This part carries everything inside a caged toy drone. Datum: the craft's centre, z up, z = 0 at the canopy's seam. Sizes in mm.

- Four motors, 7 × 20 cans, upright at (±32, ±32), tops at z = 7.3. Leads leave below, toward the centre. Each sheds 1.2 W and must be replaceable. Those at (32, -32) and (-32, 32) turn clockwise, seen from above.
- A clip-on cap sits on each motor mount at z = 2.9 and hooks under z = 0, 5 from the motor's axis, square to the diagonal.
- Outer ring: four slots on the diagonals, 3.8 wide, floor at z = -1.2, end wall at radius 72.4. A 1.2 screw rises at radius 70.3.
- Circuit board's grommets on z = -1.2, screws at (±8.3, ±18.3). Board 27 × 41.6, corners cut by 3.2, with a tab 12 wide to y = 23.7; leads plug in from below.
- Nose lamp: 3 mm LED on the board, looks out along -y at x = 0, z = -1.05.
- Light strip in the ring: its 1.2 lead runs in to the board along the (+x, +y) diagonal.
- Canopy: 32 × 50 outline, corners cut by 5.5; 3.2 posts at (±11.8, ±22.5) reach z = -3, and 1.2 screws rise into them.
- Battery top at z = -5.4; M1.6 cover screws at (±16.2, 0), through ears 3.8 wide and 1 thick that lie under z = -5.4.
- Falls bring up to 45 N from the ring.
- 200,000 a year.

One moulding replaces a body, four arms and four motor mounts, and 200,000 a year pays for its mould. PA6 is tough in a fall and stands the motors' heat.

Each motor drops into a sleeve with a wall of about 0.8 mm. The bore is 6.91 mm at its foot and over four beads near the mouth, so it grips the 7 mm can. Two slots let the sleeve spring, and a ledge carries the can at z = -12.7. Two lugs on each sleeve hold the cap.

The arms are channels, open below and 2.6 mm wide. That shape houses the leads and leaves the mould without slides. They deepen from 5.9 to 9.3 mm toward the body, where bending is greatest. The struts beyond the motors deepen from 3.8 to 5.1 mm toward the sleeve, because the lever from the ring's screw doubles from 10 to 21 mm. Each ends in a block 3.6 mm wide, which leaves 0.1 mm a side in its slot.

Two tabs lie over the battery and stop it at z = -5.4.

The part in FreeCAD (millimetres):

```python
"""Frame."""

import math
import FreeCAD as App
import Part
from FreeCAD import Vector

CORNERS = [(-1, -1), (1, -1), (1, 1), (-1, 1)]  # front left, front right, rear right, rear left
WALL = 0.8  # of the frame
PLAY = 0.15  # between mouldings
SCREW_D = 1.2
SCREW_HEAD_D = 2.3
SCREW_HEAD_H = 1
PILOT_D = 0.95
CLEAR_D = 1.4
BOSS_D = 3
LEAD_IN = 0.3
RING_R = 75
RING_WALL = 0.8
CHANNEL_W = 1.1
CHANNEL_WALL = 0.7
RING_BORE = RING_R - RING_WALL
CHANNEL_R = RING_BORE - CHANNEL_W - CHANNEL_WALL
MOTOR_AT = 32  # from the centre, in x and in y
MOTOR_R = MOTOR_AT * math.sqrt(2)
MOTOR_D, MOTOR_L, MOTOR_TOP = 7, 20, 7.3  # coreless motor 7 x 20
PIP_D, PIP_H, PIP_AT = 1.2, 0.3, 4.5  # a pip marks each clockwise blade, and the strut beside its motor
BODY_W, BODY_CORNER, BODY_DEPTH, BODY_DRAFT = 32, 5.5, 6.4, 2
BODY_L = 50
FLOOR_Z, FLOOR_T = -5.4, 0.8
SHELF_Y, TAB_W, TAB_ENDS = 16.4, 8, (-12, 15.2)  # end shelves, and a flat tab from each over the cell
LEDGE_X, LEDGE_W, LEDGE_L = 14.5, 2, 14
BEAM_W, BEAM_TOP, BEAM_WALL, KNEE_X = 4.3, -1.6, 1, 13.9  # a cross beam on each shelf ties the left arm to the right
ARM_W, ARM_TOP, ARM_BOTTOM = 4.6, 2.9, -3
ARM_CHANNEL_W, STRUT_GROOVE_W, STRUT_GROOVE_TOP = 2.6, 1, 1.2
GUSSET_FROM, GUSSET_TO = 26, 34  # the arms deepen toward the body between these radii
WEDGE_FROM, WEDGE_T, WEDGE_END = 6, 1.6, 2.5  # a wedge ends in the arm's flange, so far in y from the diagonal
STRUT_W, STRUT_BOTTOM, STRUT_TOP = 3, -1.2, 2.6
STRUT_ROOT, STRUT_TAPER_TO = -2.6, 60  # the struts deepen toward their sleeves, and so bend evenly in a fall
BLOCK_W, BLOCK_SCREW_R = 3.6, 70.3  # each strut ends in a block, which stands in a shoe of the ring
BLOCK_END = CHANNEL_R - 0.1
BLOCK_START = 2 * BLOCK_SCREW_R - BLOCK_END
LIGHT_LEAD_D, LEAD_CLIPS, CLIP_L = 1.2, (55, 59), 2  # two clips on the rear right strut pinch the strip's lead
WIRE_NOTCH_Z, ROOT_T = -3.2, 2.2  # leads pass under the wall and under a web that ties the arm's flanges
SLEEVE_D, SLEEVE_DRAFT = 8.8, 0.6
SLEEVE_BORE, SLEEVE_LEDGE_D, BEAD_W, BEAD_Z = MOTOR_D - 0.09, 5.4, 1, 1.9
SLEEVE_FLOOR = MOTOR_TOP - MOTOR_L  # the sleeves reach well below the ring, to take 20 mm cans
SLEEVE_SLOT_W, SLEEVE_SLOT_TOP, FLUTE_DEPTH = 1.2, -1.2, 0.25  # a flute carries the outer slot on up to the cap
INNER_SLOT_TOP = -3.6  # the slot beside the arm ends below it
LUG_R, LUG_W, LUG_H = 5, 1.4, 1.8
POST_AT = (11.8, 22.5)
POST_D = 3.2
POST_SPLIT = -3
VENT_FROM, VENT_W, VENT_H = 5.4, 2.1, 2.8  # along each cut corner; open to the seam
COVER_SCREW_X, COVER_EAR_D, COVER_BOSS_D = 16.2, 3.8, 4.6
INSERT_D, INSERT_L = 2.6, 2.5  # brass insert M1.6
SIDE_X, END_Y = BODY_W / 2, BODY_L / 2
LAMP_D = 3
COVER_FLANGE_T = 1
CAPTIVE_D = 1.6
BOARD_W, BOARD_L, BOARD_T, BOARD_CORNER = 27, 41.6, 0.8, 3.2
BOARD_HOLES = [(x * 8.3, y * 18.3) for x, y in CORNERS]
GROMMET_D = 3.6
GROMMET_SQUEEZED = 0.4
BOARD_PLAY = 0.3
BOARD_THREAD_L = 3
BOARD_BOSS_Z, BOARD_PILOT = -BOARD_T - GROMMET_SQUEEZED, BOARD_THREAD_L + 0.5
LAMP_Z = -BOARD_T - 0.25  # the nose lamp's legs lie on the board's underside
DIAGONALS = [math.degrees(math.atan2(y, x)) for x, y in CORNERS]


def lean(height, degrees):
    return abs(height) * math.tan(math.radians(degrees))


def four(x, y, z=0):
    return [Vector(sx * x, sy * y, z) for sx, sy in CORNERS]


MOTORS = four(MOTOR_AT, MOTOR_AT)


def outline(points):
    return Part.makePolygon(points + points[:1])


def prism(points, way):
    return Part.Face(outline(points)).extrude(way)


def turned(shape, degrees):
    """A copy, turned about the z axis."""
    return shape.rotated(Vector(0, 0, 0), Vector(0, 0, 1), degrees)


def body_prism(z0, inset0, z1, inset1):
    """The body's eight-sided outline, set in by so much at two heights."""
    wires = []
    for z, inset in ((z0, inset0), (z1, inset1)):
        a, b = BODY_W / 2 - inset, BODY_L / 2 - inset
        c = BODY_CORNER - inset * (2 - math.sqrt(2))
        corners = [(a, c - b), (a, b - c), (a - c, b), (c - a, b), (-a, b - c), (-a, c - b), (c - a, -b), (a - c, -b)]
        wires.append(outline([Vector(x, y, z) for x, y in corners]))
    return Part.makeLoft(wires, True, True)


def beam_section(at, width, bottom, top):
    """Widest at the parting, with draft each way; stands across the x axis."""
    right = [(width / 2 - lean(z, 0.6), z) for z in (bottom, 0, top)]
    return [Vector(at, y, z) for y, z in right] + [Vector(at, -y, z) for y, z in reversed(right)]


def slot_section(at, width, bottom, top):
    """A groove that is open below, with draft; stands across the x axis."""
    foot = width / 2 + lean(top - bottom, 0.6)
    return [Vector(at, -foot, bottom), Vector(at, foot, bottom), Vector(at, width / 2, top), Vector(at, -width / 2, top)]


def frame_channels():
    """The wire channels under the arms, the notches that lead into the body, and the grooves that core the struts."""
    root = body_prism(WIRE_NOTCH_Z, -ROOT_T, ARM_TOP, -ROOT_T - lean(ARM_TOP - WIRE_NOTCH_Z, 1))
    channel = prism(slot_section(SIDE_X, ARM_CHANNEL_W, -BODY_DEPTH - 1, ARM_TOP - WALL), Vector(MOTOR_R - SIDE_X, 0, 0))
    groove = prism(slot_section(MOTOR_R, STRUT_GROOVE_W, STRUT_ROOT - 1, STRUT_GROOVE_TOP), Vector(BLOCK_START - MOTOR_R, 0, 0))
    channels = []
    for turn in DIAGONALS:
        channels += [turned(channel, turn).cut(root), turned(groove, turn)]
    return channels


def frame_arm():
    """One arm along +x with its strut and end block, before their channels are cut."""
    arm = prism(beam_section(SIDE_X, ARM_W, -BODY_DEPTH, ARM_TOP), Vector(MOTOR_R - SIDE_X, 0, 0))
    strut = prism(beam_section(MOTOR_R, STRUT_W, STRUT_ROOT, STRUT_TOP), Vector(BLOCK_START - MOTOR_R, 0, 0))
    # the underside rises in two ramps
    ramps = [(GUSSET_FROM, -BODY_DEPTH), (BLOCK_START, -BODY_DEPTH), (BLOCK_START, STRUT_BOTTOM), (STRUT_TAPER_TO, STRUT_BOTTOM),
             (MOTOR_R + SLEEVE_BORE / 2, STRUT_ROOT), (MOTOR_R, ARM_BOTTOM), (GUSSET_TO, ARM_BOTTOM)]
    under = prism([Vector(x, -ARM_W, z) for x, z in ramps], Vector(0, 2 * ARM_W, 0))
    block = prism(beam_section(BLOCK_START, BLOCK_W, STRUT_BOTTOM, ARM_TOP), Vector(BLOCK_END - BLOCK_START, 0, 0))
    block = block.makeChamfer(LEAD_IN, [edge for edge in block.Edges
                                        if edge.CenterOfMass.x > BLOCK_END - 0.01 and abs(edge.CenterOfMass.y) < 0.1])
    foot = Vector(BLOCK_SCREW_R, 0, STRUT_BOTTOM)
    pilot = Part.makeCylinder(PILOT_D / 2, ARM_TOP - STRUT_BOTTOM, foot)
    lead_in = Part.makeCone(SCREW_D / 2 + 0.1, PILOT_D / 2, LEAD_IN, foot)
    return arm.fuse(strut).cut(under).fuse(block).cut([pilot, lead_in]).removeSplitter()


def lead_clips():
    """Fingers on the far flank of a strut along +x, open below."""
    flank = STRUT_W / 2
    tip = flank + LIGHT_LEAD_D - 0.1
    finger = [(flank - 0.2, 0), (tip, 0), (tip, STRUT_BOTTOM), (tip + WALL, STRUT_BOTTOM), (tip + WALL, WALL), (flank - 0.2, WALL)]
    return [prism([Vector(at - CLIP_L / 2, y, z) for y, z in finger], Vector(CLIP_L, 0, 0)) for at in LEAD_CLIPS]


def frame_sleeve():
    """A motor's sleeve before it is bored, with the two lugs for the cap on its x axis."""
    radius, length = SLEEVE_D / 2, FLOOR_T - SLEEVE_FLOOR
    upper = Part.makeCone(radius, radius - lean(ARM_TOP, SLEEVE_DRAFT), ARM_TOP)
    lower = Part.makeCone(radius - lean(length, SLEEVE_DRAFT), radius, length, Vector(0, 0, -length))
    corners = [(-LUG_R, 0), (LUG_R, 0), (LUG_R, 0.4), (radius - 0.2, LUG_H), (0.2 - radius, LUG_H), (-LUG_R, 0.4)]
    lugs = prism([Vector(x, -LUG_W / 2, z) for x, z in corners], Vector(0, LUG_W, 0))
    return upper.fuse([lower, lugs]).removeSplitter()


def frame_hollows():
    """All that is sunk into the frame from above: motor seats, post seats, vents, room for the lamp, and the inserts' seats."""
    grip, length = SLEEVE_BORE / 2, ARM_TOP - SLEEVE_FLOOR
    mouth = grip + lean(length, SLEEVE_DRAFT)
    depth = WALL + 0.4
    bead = prism([Vector(x, -BEAD_W / 2, z) for x, z in ((mouth, 0), (mouth + 0.1, ARM_TOP), (grip, BEAD_Z))], Vector(0, BEAD_W, 0))
    # the 7 mm can is gripped by the slotted lower end, and by four beads behind the mouth
    bore = Part.makeCone(grip, mouth, length, Vector(0, 0, SLEEVE_FLOOR))
    bore = bore.cut([turned(bead, 25 + 90 * i) for i in range(4)])
    hollows = [bore.translated(motor) for motor in MOTORS]
    for post in four(*POST_AT, POST_SPLIT):
        hollows.append(Part.makeCone(POST_D / 2 + 0.1, POST_D / 2 + 0.1 + lean(POST_SPLIT, 3), -POST_SPLIT, post))
    for x, y in CORNERS:
        along = Vector(x, -y, 0) * (1 / math.sqrt(2))
        normal = along.cross(Vector(0, 0, 1))
        start = Vector(x * (SIDE_X - BODY_CORNER), y * END_Y, 0) + along * VENT_FROM - normal * depth
        vent = [(0, 0), (0.15, -VENT_H), (VENT_W, -0.6), (VENT_W + 0.05, 0)]
        hollows.append(prism([start + along * u + Vector(0, 0, z) for u, z in vent], normal * (2 * depth)))
    lamp_r, front = LAMP_D / 2 + BOARD_PLAY, -END_Y - depth
    left, right = Vector(-lamp_r, front, LAMP_Z), Vector(lamp_r, front, LAMP_Z)
    arc = Part.Arc(left, Vector(0, front, LAMP_Z - lamp_r), right).toShape()
    sides = Part.makePolygon([right, Vector(lamp_r, front, 0), Vector(-lamp_r, front, 0), left])
    hollows.append(Part.Face(Part.Wire([arc] + sides.Edges)).extrude(Vector(0, 2 * depth, 0)))
    for x in (-COVER_SCREW_X, COVER_SCREW_X):
        hollows.append(Part.makeCylinder(INSERT_D / 2, INSERT_L, Vector(x, 0, -INSERT_L)))
    return hollows


def frame_room():
    """The room for the board, down to the shelves, less the cross beams."""
    shelf, near, far = FLOOR_Z + FLOOR_T, SHELF_Y + 0.1, SHELF_Y + BEAM_W - 0.2
    slant = (BOARD_W + BOARD_L) / 2 - BOARD_CORNER + 0.7  # x + y along a knee's slanted face
    room = body_prism(shelf, WALL + lean(shelf, BODY_DRAFT), 0, WALL)
    foot = BEAM_W / 2
    head = foot - lean(BEAM_TOP - shelf, 1)
    beams = []
    for side in (-1, 1):
        middle = side * (SHELF_Y + BEAM_W / 2)
        corners = [(middle - foot, shelf), (middle + foot, shelf), (middle + head, BEAM_TOP), (middle - head, BEAM_TOP)]
        beams.append(prism([Vector(-SIDE_X, y, z) for y, z in corners], Vector(2 * SIDE_X, 0, 0)))
    knees = []  # their ends rise to the rim, round the board's cut corners
    for x, y in CORNERS:
        corners = [(SIDE_X, near), (KNEE_X, near), (KNEE_X, slant - KNEE_X), (slant - far, far), (SIDE_X, far)]
        knees.append(prism([Vector(x * a, y * b, BEAM_TOP) for a, b in corners], Vector(0, 0, -BEAM_TOP)))
    return room.cut(beams).cut(knees)


def frame_wedges():
    """Wedges between each arm's root and the side wall."""
    wedges = []
    for x, y in CORNERS:
        wires = []
        for z in (-BODY_DEPTH, 0):
            wall = SIDE_X - lean(z, BODY_DRAFT)
            corners = [(wall - 0.4, WEDGE_FROM), (wall + WEDGE_T, wall + WEDGE_T - WEDGE_END), (wall - 0.4, wall - 0.4 - WEDGE_END)]
            wires.append(outline([Vector(x * a, y * b, z) for a, b in corners]))
        wedges.append(Part.makeLoft(wires, True, True))
    return wedges


shelf, arm, clips = FLOOR_Z + FLOOR_T, frame_arm(), lead_clips()
inner = WALL + lean(shelf, BODY_DRAFT)

# two end shelves and two tabs; the plugs are reached between them
floor = body_prism(FLOOR_Z, WALL / 2, shelf, WALL / 2)
floor = floor.cut(Part.makeBox(BODY_W, 2 * SHELF_Y, 2 * BODY_DEPTH, Vector(-BODY_W / 2, -SHELF_Y, -BODY_DEPTH)))
floor_parts = [
    Part.makeBox(TAB_W, TAB_ENDS[0] + SHELF_Y, FLOOR_T, Vector(-TAB_W / 2, -SHELF_Y, FLOOR_Z)),
    Part.makeBox(TAB_W, SHELF_Y - TAB_ENDS[1], FLOOR_T, Vector(-TAB_W / 2, TAB_ENDS[1], FLOOR_Z)),
]
for x in (-LEDGE_X, LEDGE_X):  # ledges bridge the seats of the cover's ears
    floor_parts.append(Part.makeBox(LEDGE_W, LEDGE_L, FLOOR_T, Vector(x - LEDGE_W / 2, -LEDGE_L / 2, FLOOR_Z)))
floor = floor.fuse(floor_parts).removeSplitter()

arms = [turned(arm, turn) for turn in DIAGONALS]
extras = [turned(clip, DIAGONALS[2]) for clip in clips]
for turn in DIAGONALS[1::2]:
    pip = Part.makeCylinder(PIP_D / 2, PIP_H, Vector(MOTOR_R + SLEEVE_D / 2 + PIP_AT, 0, STRUT_TOP))
    extras.append(turned(pip, turn))
frame = arms[0].fuse(arms[1:] + extras)
frame = frame.cut(body_prism(0, -PLAY, ARM_TOP + 1, -PLAY - lean(ARM_TOP + 1, 1)))  # the arms stop at the canopy
frame = frame.fuse(body_prism(-BODY_DEPTH, lean(BODY_DEPTH, BODY_DRAFT), 0, 0)).removeSplitter()
frame = frame.cut(frame_room())
frame = frame.cut(body_prism(-BODY_DEPTH, inner - 0.03, shelf, inner))
frame = frame.fuse(floor).removeSplitter()
frame = frame.fuse(frame_wedges()).removeSplitter()

# the beams are cored from below
core = prism(slot_section(-KNEE_X, BEAM_W - 2 * BEAM_WALL - 0.2, FLOOR_Z, BEAM_TOP - BEAM_WALL), Vector(2 * KNEE_X, 0, 0))
frame = frame.cut([core.translated(Vector(0, side * (SHELF_Y + BEAM_W / 2), 0)) for side in (-1, 1)])
frame = frame.cut(frame_channels())

sleeve = frame_sleeve()
frame = frame.fuse([turned(sleeve, turn + 90).translated(motor) for motor, turn in zip(MOTORS, DIAGONALS)]).removeSplitter()

bosses, holes = [], []
for x, y in BOARD_HOLES:  # bosses for the board
    bosses.append(Part.makeCone(GROMMET_D / 2 + 0.05, GROMMET_D / 2, BOARD_BOSS_Z - FLOOR_Z, Vector(x, y, FLOOR_Z)))
    holes.append(Part.makeCylinder(PILOT_D / 2, BOARD_PILOT, Vector(x, y, BOARD_BOSS_Z - BOARD_PILOT)))
for post in four(*POST_AT, FLOOR_Z):  # lower halves of the corner posts
    bosses.append(Part.makeCylinder(POST_D / 2, POST_SPLIT - FLOOR_Z, post))
    holes.append(Part.makeCylinder(CLEAR_D / 2, POST_SPLIT - FLOOR_Z, post))
    holes.append(Part.makeCylinder(SCREW_HEAD_D / 2 + 0.25, SCREW_HEAD_H, post - Vector(0, 0, SCREW_HEAD_H)))
for x in (-COVER_SCREW_X, COVER_SCREW_X):  # bosses and seats for the cover's ears
    foot = Vector(x, 0, FLOOR_Z)
    ear_w = COVER_EAR_D + 2 * PLAY
    bosses.append(Part.makeCone(COVER_BOSS_D / 2 - 0.06, COVER_BOSS_D / 2, -FLOOR_Z, foot))
    holes.append(Part.makeCone(CAPTIVE_D / 2 + 0.25, CAPTIVE_D / 2 + 0.15, -FLOOR_Z - INSERT_L, foot))
    holes.append(Part.makeBox(2 * BOSS_D, ear_w, COVER_FLANGE_T, foot - Vector(BOSS_D, ear_w / 2, COVER_FLANGE_T)))
frame = frame.fuse(bosses).removeSplitter()
frame = frame.cut(holes)
frame = frame.cut(frame_hollows())
frame = frame.cut([Part.makeCylinder(SLEEVE_LEDGE_D / 2, 2 * FLOOR_T, motor + Vector(0, 0, SLEEVE_FLOOR - 2 * FLOOR_T)) for motor in MOTORS])

reach = Vector(SLEEVE_D / 2 + 0.1, 0, 0)
for motor, turn in zip(MOTORS, DIAGONALS):  # the slots let the sleeve spring round the can
    for way, top in ((1, SLEEVE_SLOT_TOP), (-1, INNER_SLOT_TOP)):
        slot = prism(slot_section(0, SLEEVE_SLOT_W, SLEEVE_FLOOR - 2 * FLOOR_T, top), reach)
        frame = frame.cut(turned(slot, math.copysign(90, way * motor.y)).translated(motor))
    flute = motor + Vector(-SLEEVE_SLOT_W / 2, math.copysign(SLEEVE_D / 2, motor.y) - FLUTE_DEPTH, SLEEVE_SLOT_TOP)
    frame = frame.cut(Part.makeBox(SLEEVE_SLOT_W, 2 * FLUTE_DEPTH, ARM_TOP - SLEEVE_SLOT_TOP, flute))
    # the motor's leads leave through the ledge
    exit_slot = prism(slot_section(0, ARM_CHANNEL_W, SLEEVE_FLOOR - 2 * FLOOR_T, SLEEVE_FLOOR + PLAY), reach)
    frame = frame.cut(turned(exit_slot, turn + 180).translated(motor))

result = frame.removeSplitter()
Part.show(result)
```
